A bent shoulder link on our exoskeleton has hollow covers, screwed on from its inner side. The screws need a lid that comes off for service without unscrewing anything.

Distances run along the link's outer face; the lid lies on the inner face, 44 mm away. The link is straight to 203, bends 77° at 101 mm inner radius, and is straight again from 398. The opening runs from a 92 mm round disc centred at 0 to a 110 mm drum centred at 462.

The opening is 52.6 wide with a step 2.5 deep. Below that its lips are 47 apart and end 9 mm under the surface. Screw lugs, 10 wide, lie at 80, 170, 235 and 366.

It faces the patient's head and is wiped daily, so no screw heads or sharp edges. Ten a year.

The lid has to hold by itself and let go without damage, which means clips, and PA12 bends enough for them. Printed in powder, the curved strip with undercut hooks needs no mould; it is then painted.

The strip is 52 wide and 2.5 thick, so it lies flush in the step with 0.3 mm a side, and its long outer edges are rounded. Both ends are cut to the disc's and the drum's curve. The cuts alone leave a sharp 45° edge where the ends meet the surface, and square edges round the notch, which the brief forbids, so all of these are rounded by 0.5 mm. That leaves a gap of 1.2 mm at the disc and the drum. The tips that remain where the ends and the notch run into the long edges are rounded with abrasive paper before painting.

Six pairs of hooks, each 16 long and 1.3 thick, stand clear of the screw lugs. Their barbs catch 0.7 mm under the lips. Bending that far over about 7 mm strains the root by roughly 3%, which sintered PA12 stands repeatedly. The barbs are ramped on both sides, so a pull releases them too. A half-round notch in one edge, 10 mm long and 5 deep, in line with the first lug, takes the tool that starts the lid. A notch only 2 mm deep stops 0.5 mm short of the lip's edge, so the step closes it from below and no tool gets under the lid. 5 mm leaves 2.5 mm to reach in past the lip.

The model, in FreeCAD:

```python
"""Inner lid. The origin is where the disc's and the drum's axes cross; z runs along the disc's axis, through the lid at 214 and the link's outer face at 258."""

import FreeCAD as App
import Part
from FreeCAD import Vector
from math import cos, degrees, radians, sin, tan

WALL = 2.5  # sintered covers
DRUM_D = 110
BARB_RETURN = 40
NOTCH_R = 5  # deep enough to reach in past the lip
EDGE_R = 0.5  # on the edges that face the patient's head
J4_LEAN = 77
J4_FROM_CENTRE = 312
# the inner link's outer face: level at TOP, then turned so that it passes the origin at the distance FAR
TOP = 258
FAR = 368
RADIUS = 145
LENGTH = 466
DEPTH = 44
TAB = 80
HOOKS = (108, 142, 202, 270, 325, 392)
LID_W = 52
LID_LIP = 9
LID_BARB = 0.7
HOOK_W = 16
HOOK_T = 1.3
BOSS_DISC_D = 92

TURN = radians(J4_LEAN)
RUN = (FAR - TOP * cos(TURN)) / sin(TURN) - RADIUS * tan(TURN / 2)  # level length before the bend
ARC = TURN * RADIUS
Y_AXIS = Vector(0, 1, 0)
Z_AXIS = Vector(0, 0, 1)


def outline(*corners):
    """A closed face in the YZ plane through corners (y, z) or (y, z, radius)."""
    points = [Vector(0, corner[0], corner[1]) for corner in corners]
    bends = []
    for i, corner in enumerate(corners):
        p = points[i]
        if len(corner) > 2:
            radius = corner[2]
            back = (points[i - 1] - p).normalize()
            ahead = (points[(i + 1) % len(points)] - p).normalize()
            half = back.getAngle(ahead) / 2
            reach = radius / tan(half)
            middle = p + (back + ahead).normalize() * (radius / sin(half) - radius)
            bends.append((p + back * reach, middle, p + ahead * reach))
        else:
            bends.append((p, None, p))
    edges = []
    for i, (start, middle, end) in enumerate(bends):
        edges.append(Part.LineSegment(bends[i - 1][2], start).toShape())
        if middle is not None:
            edges.append(Part.Arc(start, middle, end).toShape())
    return Part.Face(Part.Wire(edges))


def pos(x, y, z):
    return App.Placement(Vector(x, y, z), App.Rotation())


J4_ON_INNER = App.Placement(Vector(), App.Rotation(Y_AXIS, J4_LEAN)) * App.Placement(Vector(0, 0, J4_FROM_CENTRE), App.Rotation(Z_AXIS, 180))


def station(s):
    """The place on the outer face so far along it; z points out."""
    angle = degrees(min(max(s - RUN, 0), ARC) / RADIUS)
    bend = App.Placement(Vector(min(s, RUN), 0, TOP - RADIUS), App.Rotation(Y_AXIS, angle))
    return bend * pos(max(s - RUN - ARC, 0), 0, RADIUS)


def along(*section):
    """A section (y, depth, radius) swept along the link; depth counts from the lid's face."""
    face = outline(*[(y, TOP - DEPTH + depth, *rest) for y, depth, *rest in section])
    centre = Vector(RUN, 0, TOP - RADIUS)
    at_bend = face.translated(Vector(RUN, 0, 0))
    after_bend = at_bend.rotated(centre, Y_AXIS, J4_LEAN)
    rest_of_run = App.Rotation(Y_AXIS, J4_LEAN).multVec(Vector(LENGTH - RUN - ARC, 0, 0))
    level = face.extrude(Vector(RUN, 0, 0))
    bend = at_bend.revolve(centre, Y_AXIS, J4_LEAN)
    return level.multiFuse([bend, after_bend.extrude(rest_of_run)]).removeSplitter()


def round_cut(r, lean):
    """Cuts through the lid from its face, z = 0, and rounds the edge there; lean is how much wider the cut gets per mm of depth."""
    low = -0.02  # the rounding starts just off the face, so that the cut crosses the face and doesn't only touch it
    profile = outline((0, -1), (r + 3, -1), (r + 3, low), (r, low, EDGE_R), (r + 4 * lean, 4), (0, 4))
    return profile.revolve(Vector(), Z_AXIS, 360)


def lid_with_hooks():
    edge, root, barb = LID_W / 2 - 2.7, LID_LIP - 0.2, 0.2 + LID_BARB
    plate = along((-LID_W / 2, 0, 1), (LID_W / 2, 0, 1), (LID_W / 2, WALL), (-LID_W / 2, WALL))
    hooks = []
    for side in (-1, 1):
        hook = [(edge - HOOK_T, 1), (edge, 1), (edge, root), (edge + barb, root + barb / tan(radians(BARB_RETURN))), (edge - 0.4, root + 3.3), (edge - HOOK_T, root + 3.3)]  # ramped both ways
        strip = along(*[(side * y, depth) for y, depth in hook])
        for s in HOOKS:
            stretch = Part.makeBox(HOOK_W, 200, 80, Vector(-HOOK_W / 2, -100, -60))
            hooks.append(strip.common(stretch.transformed(station(s).toMatrix())))
    body = plate.multiFuse(hooks).removeSplitter()
    notch = station(TAB) * pos(0, LID_W / 2, -DEPTH)
    return body.cut(round_cut(NOTCH_R, 0).transformed(notch.toMatrix()))  # to prise it off


lid = lid_with_hooks()
for frame, d, face in ((pos(0, 0, 0), BOSS_DISC_D, TOP - DEPTH), (J4_ON_INNER, DRUM_D, FAR - DEPTH - J4_FROM_CENTRE)):
    place = frame * pos(0, 0, face)
    lid = lid.cut(round_cut(d / 2 + 0.5, 1).transformed(place.toMatrix()))

result = lid.removeSplitter()
Part.show(result)
```
